A loom's rocking shaft, 70 in diameter and 2.5 m long, has ball bearings at its ends and needs a plain bearing in the middle. Design the front half, which stands on a cross tube; a cap closes it from behind.

From the shaft's axis, y rearward and z up:
- the joint with the cap lies at y 0;
- the tube's milled seat is at y −74 and 60 wide, with a shim of about 3 before it, ground at fitting;
- two M10 bolts run through cap, bracket and shim into the tube at z ±48.

The shaft rocks 25°, 771 times a minute, and presses forward and rearward in turn with up to 1.9 kN. Grease comes through the cap. The end bearings fix the shaft's height, and this one must follow it.

A rail swings past at 100 from the axis, and below, a bar's top comes up to z −67. Lint and damp air surround it. 400 a year.

Three bearings on one shaft never line up by themselves, so this one is made to adapt. Its bolt holes are 12 for M10 bolts, which lets it move 1 up or down until it lies on the shaft. It is 71 deep and leaves the remaining gap to the shim.

The bracket is cast in CuSn12 and runs on the shaft directly, with no separate bush to fit or lose. At 50 wide, less 3 for the grease groove, the pressure is only 1,900 / (70 x 47) = 0.6 MPa. The bore is 70.1, so the play is 0.1.

Without a grease groove the bore's front would run dry. That front lies 110 round the shaft from the cap's middle, the rocking shaft carries grease only 15, and the open sides are just 25 away. So a groove 3 wide and 1.5 deep runs round the bore's middle, from one end of the half-round to the other. It is fed through the cap, whose designer is asked for a like groove, 3 wide and 1.5 deep, from the grease hole to both ends of the cap's half-round.

Its height of 122 leaves 7 of bronze on both sides of each bolt hole, or 5.5 where the groove passes, and stays 6 above the swinging bar. The far corners lie 94 from the axis, inside the rail's path.

Sand casting forms the block with its half-round hollow. Only the joint, back, bore, groove and holes are then machined, and the sides stay as cast.

CAD program (OpenSCAD, mm):

```openscad
// Middle bracket. The bracket (toward -y) of the rocking shaft's plain middle bearing.

$fn = 96;

DRAFT = 1.5;  // degrees on cast walls
FRONT_BACK = 327;
ROCK = [400, 735];
ROCK_D = 70;
MIDDLE_SEAT = FRONT_BACK - 1;
MIDDLE_SHIM = 3;
MIDDLE_HOLES = 12;  // the wide holes let the bearing find its height
MIDDLE_BOLTS = 48;
MIDDLE_HALF = 25;
MIDDLE_TOP = 61;  // half the height, at the parting
GROOVE_W = 3;  // grease groove, in line with the cap's
GROOVE_DEPTH = 1.5;

depth = MIDDLE_SEAT + MIDDLE_SHIM - ROCK[0];  // negative: toward -y
eps = 0.01;

// The block between its machined faces, with draft on both sides of the parting at x = 0.
module middle_casting() {
    end = MIDDLE_TOP - MIDDLE_HALF * tan(DRAFT);
    rotate([90, 0, 0])
        linear_extrude(height = -depth)
            polygon([
                [-MIDDLE_HALF, -end], [0, -MIDDLE_TOP], [MIDDLE_HALF, -end],
                [MIDDLE_HALF, end], [0, MIDDLE_TOP], [-MIDDLE_HALF, end]
            ]);
}

difference() {
    middle_casting();

    // shaft
    rotate([0, 90, 0])
        cylinder(d = ROCK_D + 0.1, h = 2 * MIDDLE_HALF + 2 * eps, center = true, $fn = 192);

    // grease groove, open to the cap's at both ends
    rotate([0, 90, 0])
        cylinder(d = ROCK_D + 0.1 + 2 * GROOVE_DEPTH, h = GROOVE_W, center = true, $fn = 192);

    // bolts
    for (s = [-1, 1])
        translate([0, eps, s * MIDDLE_BOLTS])
            rotate([90, 0, 0])
                cylinder(d = MIDDLE_HOLES, h = -depth + 2 * eps);
}
```
